- Closes the opening in a motor housing through which the motor leads are threaded during assembly. It keeps fingers and tools off the leads; no seal is asked for.
- Datum: the midpoint between two M3 threads, 47 apart, on flat bosses of the housing.
- The opening is centred on the datum, 16 along the screw line and 10 across it.
- Between the bosses the housing is round, 65.6 across, and its wall lies 5.2 below the flats at the middle.
- Leads lie from 7 below the flats inward.
- An end plate stands 5 from the screw line on one side. On the other side the flats end 8 from it.
- Along the screw line each flat is about 5.5 long, centred on its thread.
- Up to 80 °C; no load but the screws.
- 3,000 a year.

A small cover with a shaped lip, needed by the thousand, suits injection moulding. PA6-GF30 stays stiff at 80 °C under the screw heads and insulates if a lead touches it.

The cover is a bar 54 × 11.6 × 3 that bridges the two bosses. It sits 1 mm off the screw line, so that it clears the end plate by 0.2 and covers the rest of the opening.

The housing wall is 5.2 below the bar, so a flat bar alone would leave an open gap. A lip 7 high crosses it and enters the opening by 1.8 at the middle, ending level with the outermost lead. It measures 15.5 × 9.5, which gives at least 0.25 of play all round.

The lip is hollow, with walls of 1.5 to 1.7 mm, because a solid block would sink and warp the bar. All walls have 1° of draft from the seating face, where the mould parts. Two 3.4 mm holes take the screws.

The part in CadQuery (millimetres):

```python
"""Lead cover. Black bar that closes the notch through which the motor leads are threaded; x runs along the bar, the lip points to +z."""

import cadquery as cq

CLEAR = {2: 2.2, 2.5: 2.7, 3: 3.4, 4: 4.5}
SENSOR_T = 14
RING_AT = -SENSOR_T
RING_W = 19.5
PLATE_AT = RING_AT - RING_W
PLATE_T = 9
DRAFT = 1
HOUSING_AT, HOUSING_L = PLATE_AT - PLATE_T, 47.5
SIDE_Y = 23.5
SIDE_SCREW_AT = -85
NOTCH_W, NOTCH_L = 16, 10  # for threading the motor leads
LEAD_COVER_L, LEAD_COVER_W, LEAD_COVER_T, LEAD_LIP_H, LEAD_LIP_T = 54, 12, 3, 7, 1.6
SHIELD_AT = HOUSING_AT - HOUSING_L


def rounded_rect(length, width, radius):
    return cq.Sketch().rect(length, width).vertices().fillet(radius)


middle = LEAD_COVER_W / 2 - (SIDE_SCREW_AT - SHIELD_AT)
cover = (
    cq.Workplane("XY", origin=(0, middle, 0))
    .placeSketch(rounded_rect(LEAD_COVER_L, LEAD_COVER_W - 0.4, 1))
    .extrude(-LEAD_COVER_T, taper=DRAFT)
)
lip = (
    cq.Workplane("XY")
    .placeSketch(rounded_rect(NOTCH_W - 0.5, NOTCH_L - 0.5, 2))
    .extrude(LEAD_LIP_H, taper=DRAFT)
)
pocket = (
    cq.Workplane("XY", origin=(0, 0, LEAD_LIP_H))
    .placeSketch(rounded_rect(NOTCH_W - 0.5 - 2 * LEAD_LIP_T, NOTCH_L - 0.5 - 2 * LEAD_LIP_T, 1))
    .extrude(-LEAD_LIP_H, taper=DRAFT)
)
cover = cover.union(lip).cut(pocket)
cover = cover.edges(
    cq.selectors.BoxSelector(
        (1 - NOTCH_W / 2, 1 - NOTCH_L / 2, -0.01),
        (NOTCH_W / 2 - 1, NOTCH_L / 2 - 1, 0.01),
    )
).fillet(0.6)

holes = (
    cq.Workplane("XY")
    .pushPoints([(-SIDE_Y, 0), (SIDE_Y, 0)])
    .circle(CLEAR[3] / 2)
    .extrude(-LEAD_COVER_T)
)

result = cover.cut(holes)
```
